Floor plate of a delivery robot's frame; 400 a year, indoors. Datum: robot's middle, y rearward, z from the floor.

- Castors bolt beneath at z 128: centres x ±160, y −245 and 264, M8 at 60 × 80. Each pushes up 520 N, up to 38 off its centre.
- Frame walls: x ±105, from y −190 back to a bulkhead at y 343. Ribs below the nose: x ±100 and y −185.
- Drive wheels, 165 × 48, rise through at x ±191, y 22. Arm fixings, M6: x ±87 and ±185, y −118 and −98. Springs, 26 across: x ±136, y −28.
- Lidar, 60 square, rises through at x 0, y −290; its bracket bolts beneath, M4 at x ±53, y −310 and −270.
- Nose cover, M3: x ±80, y −305; x ±172, y −174.
- Cable grommets, 30: x ±58, y −158.
- Battery drawer on top: M4 from behind at x ±50, y 296, z 113. Its catch screw, 5.7 across at y 150, must stop after 111.
- Skirt inside: x ±232. Castor wheels reach z 100.

Everything hangs on or stands on this plate, so I make it one laser-cut blank, 3 mm thick, with its edges folded down. One setup then places every castor, arm and lidar hole.

A rear castor turned outward pushes 93 mm outside the wall. 520 × 93 = 48,400 N mm on 100 mm of plate alone gives 322 MPa. That is past the limit of S235, so I take S355. The front castors stand ahead of the walls, and the rib at y −185 takes their push back to them: 3 mm thick and 26 mm deep, it bears the same moment alone at 48,400 / 338 = 143 MPa. Side flanges down to z 102 stiffen the edges and still pass 2 mm above the castor wheels.

The wheel wells start at x 162, 5 mm inside the tyres, with 16 mm corner radii. The springs get 36 mm holes, as they tilt with the arms.

At the rear the plate is cut back to y 290 between the walls and folded down, which gives the drawer's screws an upright face at y 296. A window of 140 × 164 mm under the battery saves half a kilogram, and its rear edge at y 264 stops the catch screw.

The model, in build123d:

```python
"""Base pan."""

import math
from build123d import *

BODY_L = 700
COVER_T = 3
REAR_Y = BODY_L / 2
REAR_X = 196  # seam between body cover and rear cover
NOSE_BLOCKS = [(s * x, y) for x, y in ((80, -305), (172, -174)) for s in (1, -1)]
WHEEL_Y = 22
CASTER_X, CASTER_Y = 160, (-245, 264)
CASTER_H = 128
CASTER_HOLES = (60, 80)
PIVOT_Y = -108
CARRIER_W = 44
CARRIER_X = 136
SPRING_Y = -28
SPRING_WAY = 36
BUSH_T = 3
END_PLAY = 0.3
SLEEVE_L = CARRIER_W + 2 * BUSH_T + END_PLAY
BRACKET_STUD_X = 24
BRACKET_STUD_PITCH = 20
PAN_T = 3
WALL_T = 2
PAN_Z, PAN_X, PAN_FRONT, FLANGE_Z = CASTER_H + PAN_T, 229, -325, 102
FRAME_REAR = REAR_Y - COVER_T - 2 * WALL_T
BAY_X = 104  # inner face of the side walls
WELL_X = 162
WELL_L = 166
WELL_R = 16
OPENING_X = BAY_X - 3
LIDAR_Y = -290
LIDAR_WELL_X, LIDAR_WELL_Y = 36, -222
LIDAR_SCREWS = [(s * 53, LIDAR_Y + y) for y in (-20, 20) for s in (1, -1)]
GROMMET_D = 30
MOTOR_WAY = (58, -158)  # grommets in the base pan
PAN_REAR, PAN_WINDOW, PAN_WINDOW_Y = 290, (140, 164, 15), 182
LIP_X = 50
LIP_Y = PAN_REAR + 2 * PAN_T
LIP_W = 24
DRAWER_SCREWS = [(s * LIP_X, 113) for s in (1, -1)]  # x, z
CLEAR = {3: 3.4, 4: 4.5, 6: 6.6, 8: 9, 10: 10.5}
CLINCH = {3: 4.2, 4: 5.4}
SIDES = (1, -1)


def outline(*corners):
    """A face through corners (x, y) or (x, y, radius)."""
    spots, runs = [Vector(c[0], c[1]) for c in corners], []
    for k, (corner, p) in enumerate(zip(corners, spots)):
        r = corner[2] if len(corner) > 2 else 0
        a, b = (spots[k - 1] - p).normalized(), (spots[(k + 1) % len(spots)] - p).normalized()
        half = math.radians(a.get_angle(b)) / 2
        runs.append([p + a * (r / math.tan(half)), p + (a + b).normalized() * (r / math.sin(half) - r), p + b * (r / math.tan(half))] if r else [p])
    edges = []
    for run, following in zip(runs, runs[1:] + runs[:1]):
        edges += [Edge.make_three_point_arc(*run)] if len(run) > 1 else []
        edges.append(Edge.make_line(run[-1], following[0]))
    face = Face(Wire(edges))
    return face if face.normal_at().Z > 0 else -face


def folded(t, *corners):
    """The section of a sheet t thick that lies left of the line through corners; a third number is the inside radius, else t."""
    spots = [Vector(c[0], c[1]) for c in corners]
    ways = [(b - a).normalized() for a, b in zip(spots, spots[1:])]
    near, far = [], []
    for corner, p, a, b in zip(corners, spots, ways[:1] + ways, ways + ways[-1:]):
        r, turn = corner[2] if len(corner) > 2 else t, a.cross(b).Z
        q = p + Vector(-a.Y - b.Y, a.X + b.X) * (t / (1 + a.dot(b)))
        bent = abs(turn) > 1e-9
        near.append((p.X, p.Y, bent * (r + t * (turn > 0))))
        far.append((q.X, q.Y, bent * (r + t * (turn < 0))))
    return outline(*near, *far[::-1])


def upright(y):
    """The plane across the robot at y, with x and z as its axes; it looks forward."""
    return Plane.XZ.offset(-y)


CASTER_BOLTS = [(s * CASTER_X + a * CASTER_HOLES[0] / 2, y + b * CASTER_HOLES[1] / 2) for y in CASTER_Y for s in SIDES for a in SIDES for b in SIDES]
PIVOT_STUDS = [(s * CARRIER_X + a * (SLEEVE_L / 2 + BRACKET_STUD_X), PIVOT_Y + b * BRACKET_STUD_PITCH / 2) for s in SIDES for a in SIDES for b in SIDES]
WELL_Y = (WHEEL_Y - WELL_L / 2, WHEEL_Y + WELL_L / 2)

bend, nose, tail = PAN_X - 2 * PAN_T, PAN_FRONT + 29, FRAME_REAR - 29
half = [(LIDAR_WELL_X, LIDAR_WELL_Y, 10), (LIDAR_WELL_X, PAN_FRONT, 3), (bend - 33, PAN_FRONT), (bend, nose), (bend, WELL_Y[0]), (WELL_X, WELL_Y[0], WELL_R), (WELL_X, WELL_Y[1], WELL_R),
        (bend, WELL_Y[1]), (bend, tail), (REAR_X, FRAME_REAR), (OPENING_X, FRAME_REAR), (OPENING_X, PAN_REAR, 5)]
with BuildPart() as pan:
    with BuildSketch(Plane.XY.offset(CASTER_H)):
        add(outline(*half, *[(-c[0], *c[1:]) for c in half[::-1]]))
        with Locations(*CASTER_BOLTS):
            Circle(CLEAR[8] / 2, mode=Mode.SUBTRACT)
        with Locations(*PIVOT_STUDS):
            Circle(3, mode=Mode.SUBTRACT)  # flush M6 studs
        with Locations((0, SPRING_Y)), GridLocations(2 * CARRIER_X, 0, 2, 1):
            Circle(SPRING_WAY / 2, mode=Mode.SUBTRACT)
        with Locations((0, PAN_WINDOW_Y)):
            RectangleRounded(*PAN_WINDOW, mode=Mode.SUBTRACT)  # saves weight; the drawer covers it
        with Locations(*NOSE_BLOCKS):
            Circle(CLEAR[3] / 2, mode=Mode.SUBTRACT)
        with Locations(*LIDAR_SCREWS):
            Circle(CLINCH[4] / 2, mode=Mode.SUBTRACT)
        with Locations((0, MOTOR_WAY[1])), GridLocations(2 * MOTOR_WAY[0], 0, 2, 1):
            Circle(GROMMET_D / 2, mode=Mode.SUBTRACT)
    extrude(amount=PAN_T)
    for y0, y1 in ((nose, WELL_Y[0]), (WELL_Y[1], tail)):
        with BuildSketch(upright(y1)):
            add(folded(PAN_T, (PAN_X, FLANGE_Z), (PAN_X, PAN_Z), (bend - 1, PAN_Z)))
        mirror(extrude(amount=y1 - y0), about=Plane.YZ)
    with BuildSketch(Plane.YZ):
        add(folded(PAN_T, (LIP_Y, FLANGE_Z), (LIP_Y, PAN_Z), (PAN_REAR - 1, PAN_Z)))
    extrude(amount=LIP_X + LIP_W / 2, both=True)
    with BuildSketch(upright(LIP_Y)), Locations(*DRAWER_SCREWS):
        Circle(CLINCH[4] / 2)
    extrude(amount=PAN_T, mode=Mode.SUBTRACT)

result = pan.part
```
